Four rotors on each drone, so 400,000 a year, need a lower hub half that carries two folding blades and turns with the gear below it at up to 6,670 rpm. It rests on the shoulder of the gear's neck, 4.74 mm across, from which a spigot rises 2.95 mm, 4.2 mm across with two flats 3.2 mm apart, and passes on up to 6.2 mN·m. The upper hub half is clamped 3.5 mm above the shoulder and has two 1.3 mm pegs, 1.8 mm long, 6.1 mm either side of the axis; there the blades swing, with roots 6.8 mm across and 1.85 mm thick and bores of 3.6 mm, each pulling outward with about 8 N.

A flat plate with two pins is all the blades need, and one ABS moulding gives both without a slide.

The plate is an oblong of 20.4 × 7.8 mm, which covers the blades' round roots fully, and 1.5 mm thick. The pins stand 2 mm above it and meet the upper half, so they set a gap that leaves the 1.85 mm roots 0.15 mm of play: the blades swing freely however tightly the hub is clamped.

Each pin is 3.4 mm across, 0.2 mm loose in the blade's bore. A 1.5 mm hole through it takes the upper half's peg, which keeps the two halves in line. The peg is 0.2 mm loose, so the pin's top would have to move 0.1 mm before the peg held it, and the pin carries its blade alone. It can: 8 N at mid-height bends it with only 8/3.7 = 2.2 MPa.

The middle hole copies the spigot's two flats with 0.1 mm of play, so the torque goes through the flats and not through the clamping.

The model, in CadQuery:

```python
"""Hub lower. It sits on the gear's shoulder; the blades drop over its two pins."""

import cadquery as cq

DRAFT = 0.6
SPIGOT_D = 4.2
SPIGOT_FLATS = 3.2
HUB_SIZE = (20.4, 7.8)
HUB_LOWER = 1.5
HUB_GAP = 2.0
BLADE_PIN_X = 6.1
BLADE_PIN_D = 3.4
PEG_D = 1.3


def spigot(height, play=0.0):
    """The two flats by which the gear drives the hub."""
    flats = cq.Workplane("XY").box(6, SPIGOT_FLATS + play, height, centered=(True, True, False))
    return cq.Workplane("XY").circle((SPIGOT_D + play) / 2).extrude(height).intersect(flats)


top = HUB_LOWER + HUB_GAP
pins = [(-BLADE_PIN_X, 0), (BLADE_PIN_X, 0)]
stadium = cq.Sketch().rect(*HUB_SIZE).vertices().fillet(HUB_SIZE[1] / 2 - 0.3)

hub = (
    cq.Workplane("XY")
    .placeSketch(stadium)
    .extrude(HUB_LOWER, taper=-DRAFT)
    .union(
        cq.Workplane("XY", origin=(0, 0, HUB_LOWER))
        .pushPoints(pins)
        .circle(BLADE_PIN_D / 2)
        .extrude(HUB_GAP)
    )
    .faces(">Z")
    .edges()
    .chamfer(0.15)
)
hub = hub.cut(spigot(HUB_LOWER + 2, 0.1).translate((0, 0, -1)))
hub = hub.cut(
    cq.Workplane("XY", origin=(0, 0, -1))
    .pushPoints(pins)
    .circle((PEG_D + 0.2) / 2)
    .extrude(top + 2)
)

result = hub
```
